- Closes the head of a lift column and stops the carriage's overrun. One per lift, 12 a year.
- Datum: column centre (x = 0) and rail seat plane (y = 0, positive to the rear).
- Welded on side walls with outer faces at x = ±300, from y = -20 to 300.
- Bearing plates outside the walls hang on M10 studs at x = ±310, y = 19 and 161, up to 2.8 kN each.
- A roller frame below is held by M12 studs at (±85, 178), an M10 screw from above at (0, -37), and two M10 screws from below at (±22, -37), which need threads here.
- Rubber buffers strike from below at (±230, -106), 35 J each.
- A 16 mm rod slides vertically at (0, -131).
- Two M24 eye bolts lift the whole machine, 7.5 kN each.
- A 100 mm belt runs below, centred on x = 0; fitters watch its tracking from above.

Bearing plates, roller frame and eye bolts pull on this plate and buffers strike it, so it is one laser-cut piece of S355, 670 x 450 x 15 mm. In fifteen millimetres the two M10 screws from below get 13 mm of thread.

The width follows from the outer studs: at x = ±310 they keep 25 mm to the edge. At the front the rod sets the limit. The edge at y = -115 clears it by 8 mm, but lies only 9 mm beyond the buffers' axes. A pressed buffer will bulge past it, which I accept for an overrun.

Two windows of 124 x 70 mm are wider than the belt, so both of its edges can be seen. The eye bolts sit on a diagonal, one front right and one rear left, clear of the other fasteners. There are also three 15 mm grease holes. Holes narrower than the plate is thick are drilled, not laser-cut. The front corners have a 50 mm radius.

CAD program (FreeCAD, mm):

```python
"""Top plate."""

import math
import FreeCAD as App
import Part
from FreeCAD import Vector

EDGE, FINGER = 0.3, 14.5  # the break on the cut edges of what is too large for the tumbler, and on its wider holes
MAST_W = 600
OUTER_X = MAST_W / 2
TOP_W, TOP_FRONT, TOP_REAR, TOP_T, TOP_R = 670, -115, 335, 15, (50, 10)
SIGHT_W, SIGHT_D, SIGHT_Y = 124, 70, (60, 220)
GREASE_HOLE, GREASE_AT = 15, [(-110, 93), (110, 93), (52, 150)]
EYE_AT = [(265, -35), (-265, 255)]
SHAFT_Y = 90
PLATE_T = 20
DRAW_Y = (-71, 71)
ROLLER_Y = 127
KEEPER_Y = (SHAFT_Y - ROLLER_Y, 178)
STUD_X = 85
KEEPER_SCREW_X = 22
CLEAR = {5: 5.5, 6: 6.6, 8: 9, 10: 11, 12: 13.5, 14: 15.5, 16: 17.5, 20: 21, 24: 26}
SIDES = (-1, 1)


def rounded_plate(width, front, rear, r_front, r_rear):
    """A plate centred on x, with its own corner radius at the front and at the rear."""
    plate = Part.makeBox(width, rear - front, TOP_T, Vector(-width / 2, front, 0))
    for y, r in ((front, r_front), (rear, r_rear)):
        corners = [e for e in plate.Edges
                   if abs(e.CenterOfMass.y - y) < 0.001
                   and abs(e.Vertexes[0].Z - e.Vertexes[-1].Z) > TOP_T / 2
                   and abs(abs(e.CenterOfMass.x) - width / 2) < 0.001]
        plate = plate.makeFillet(r, corners)
    return plate


def holes(d, places):
    """Cylinders for round holes through the plate."""
    return [Part.makeCylinder(d / 2, TOP_T, Vector(x, y, 0)) for x, y in places]


def cut_edges(part):
    """The outline of a plate, its windows and the holes that a finger enters, on both faces."""
    wires = [wire for face in part.Faces if face.BoundBox.ZLength < 0.01 for wire in face.Wires]
    return [edge for wire in wires if wire.Length > math.pi * FINGER for edge in wire.Edges]


DRAW_AT = [(s * (OUTER_X + PLATE_T / 2), SHAFT_Y + y) for s in SIDES for y in DRAW_Y]
STUD_AT = [(s * STUD_X, KEEPER_Y[1]) for s in SIDES]
KEEPER_TAPS = [(s * KEEPER_SCREW_X, KEEPER_Y[0]) for s in SIDES]

plate = rounded_plate(TOP_W, TOP_FRONT, TOP_REAR, *TOP_R)
cutters = [rounded_plate(SIGHT_W, y - SIGHT_D / 2, y + SIGHT_D / 2, 4, 4) for y in SIGHT_Y]
cutters += holes(GREASE_HOLE, GREASE_AT)
cutters += holes(CLEAR[24], EYE_AT)
cutters += holes(CLEAR[12], STUD_AT)
cutters += holes(CLEAR[10], DRAW_AT + [(0, KEEPER_Y[0])])
cutters += holes(10, KEEPER_TAPS)
plate = plate.cut(cutters)

result = plate.makeChamfer(EDGE, cut_edges(plate))
Part.show(result)
```
